This part carries purge nitrogen from a fitting at the front right of a wafer-coating head to a distribution tube along the head's middle. Coordinates are in mm from the head's centre at bench level: x right, y rearward, z up.

- Distribution tube: 316L, 4.76 outside, running along y at x = 0, z = 316. A 3 mm hole at y = 0 faces right; the nitrogen enters there.
- Fitting: stainless 316, with a socket 4.85 in diameter and 5 deep. Its axis is at x = 127, z = 270, and its mouth faces rearward at y = −172.
- An exhaust pipe of 50 outside diameter stands at x = 67, y = 0, from z = 304 up to its bend at z = 377.
- A lifting lug fills x = 34 to 42, y = −12 to 12, z = 304 to 351.
- A second purge tube passes above the route, its underside at z = 320.6.
- Flow: 10 L/min from a 0.1 bar supply.
- Number a year: 100.

The straight way out from the distribution tube is blocked by the lifting lug and the exhaust pipe. The line therefore turns forward at x = 25, 6.6 mm short of the lug, and crosses to the right at y = −60, some 33 mm in front of the pipe. It then runs forward at x = 127, drops 46 mm and enters the fitting.

It is one length of 4.76 × 0.7 mm 316L tube, CNC bent, so the only joints are the welds at its ends. All five bends are square with a 12.7 mm radius, and about 10 mm or more of straight tube lies beside each.

The inner end is coped to the round of the distribution tube, so the weld follows a close saddle about the 3 mm hole. Up to the drop the line stays level at z = 316, which leaves 2.2 mm under the second tube.

Nitrogen flows at 166,700 mm³/s / 8.9 mm² = 19 m/s. Friction in the 322 mm of tube takes about 0.04 × 322 / 3.36 × 0.21 kPa = 0.8 kPa of the 10 available.

The model, in OpenSCAD:

```openscad
// Injector purge line.

$fn = 96;

PURGE_D = 4.76;  // 3/16 inch tube: shield nitrogen
PURGE_WALL = 0.7;
BEND_R = 12.7;
SOCKET_GLAND_L = 43;
GLAND_SOCKET = 5;
INNER_Z = 316;
TEE_TRIM = 1.2;
PURGE_JOG = 25;
PURGE_CROSS = -60;
PURGE_X = 127;
PURGE_END = -215;
PURGE_DROP_Y = -150;
PURGE_DROP_Z = 270;
PURGE_TUBE_END = PURGE_END + SOCKET_GLAND_L - GLAND_SOCKET;

function purge_start(z) = [
    [TEE_TRIM, 0, z], [PURGE_JOG, 0, z],
    [PURGE_JOG, PURGE_CROSS, z], [PURGE_X, PURGE_CROSS, z]
];

INJECTOR_PURGE_PATH = concat(purge_start(INNER_Z), [
    [PURGE_X, PURGE_DROP_Y, INNER_Z],
    [PURGE_X, PURGE_DROP_Y, PURGE_DROP_Z],
    [PURGE_X, PURGE_TUBE_END, PURGE_DROP_Z]
]);

function unit(v) = v / norm(v);

// v turned by angle t about the unit vector k
function turn(v, k, t) =
    v * cos(t) + cross(k, v) * sin(t) + k * (k * v) * (1 - cos(t));

// Direction of leg i, and the normal of the bend at corner i
function leg(path, i) = unit(path[i + 1] - path[i]);
function bend_axis(path, i) = unit(cross(leg(path, i - 1), leg(path, i)));
function bend_angle(path, i) = acos(leg(path, i - 1) * leg(path, i));

// Section's first axis on leg i, carried round the bends without twist;
// the first leg is level
function side(path, i) =
    i == 0 ? [0, 0, 1]
           : turn(side(path, i - 1), bend_axis(path, i), bend_angle(path, i));

// Sections along the middle line: [centre, first axis, second axis]
function end_section(path, p, i) =
    [path[p], side(path, i), cross(leg(path, i), side(path, i))];

function bend_sections(path, i, radius) =
    let (
        a = leg(path, i - 1),
        k = bend_axis(path, i),
        angle = bend_angle(path, i),
        u = side(path, i - 1),
        v = cross(a, u),
        inward = cross(k, a),
        centre = path[i] - a * radius * tan(angle / 2) + inward * radius,
        steps = ceil(angle / 90 * $fn / 6)
    )
    [for (s = [0 : steps])
        let (t = angle * s / steps)
        [centre - radius * turn(inward, k, t), turn(u, k, t), turn(v, k, t)]];

module tube(path, d, wall, radius = BEND_R) {
    last = len(path) - 1;
    sections = concat(
        [end_section(path, 0, 0)],
        [for (i = [1 : last - 1]) each bend_sections(path, i, radius)],
        [end_section(path, last, last - 1)]
    );
    m = len(sections);
    n = $fn / 2;

    // Rings run out along the outside and back along the bore
    points = [
        for (q = [0 : 2 * m - 1])
            let (
                s = sections[q < m ? q : 2 * m - 1 - q],
                r = q < m ? d / 2 : d / 2 - wall
            )
            for (j = [0 : n - 1])
                s[0] + r * (cos(360 * j / n) * s[1] + sin(360 * j / n) * s[2])
    ];
    faces = [
        for (q = [0 : 2 * m - 1], j = [0 : n - 1])
            let (
                q1 = (q + 1) % (2 * m),
                j1 = (j + 1) % n
            )
            each [
                [q * n + j, q1 * n + j, q1 * n + j1],
                [q * n + j, q1 * n + j1, q * n + j1]
            ]
    ];
    polyhedron(points = points, faces = faces, convexity = 10);
}

path = INJECTOR_PURGE_PATH;

difference() {
    tube(path, PURGE_D, PURGE_WALL);
    translate([0, 0, path[0][2]])
        rotate([90, 0, 0])
            cylinder(d = PURGE_D, h = 2 * PURGE_D, center = true);  // coped to the header
}
```
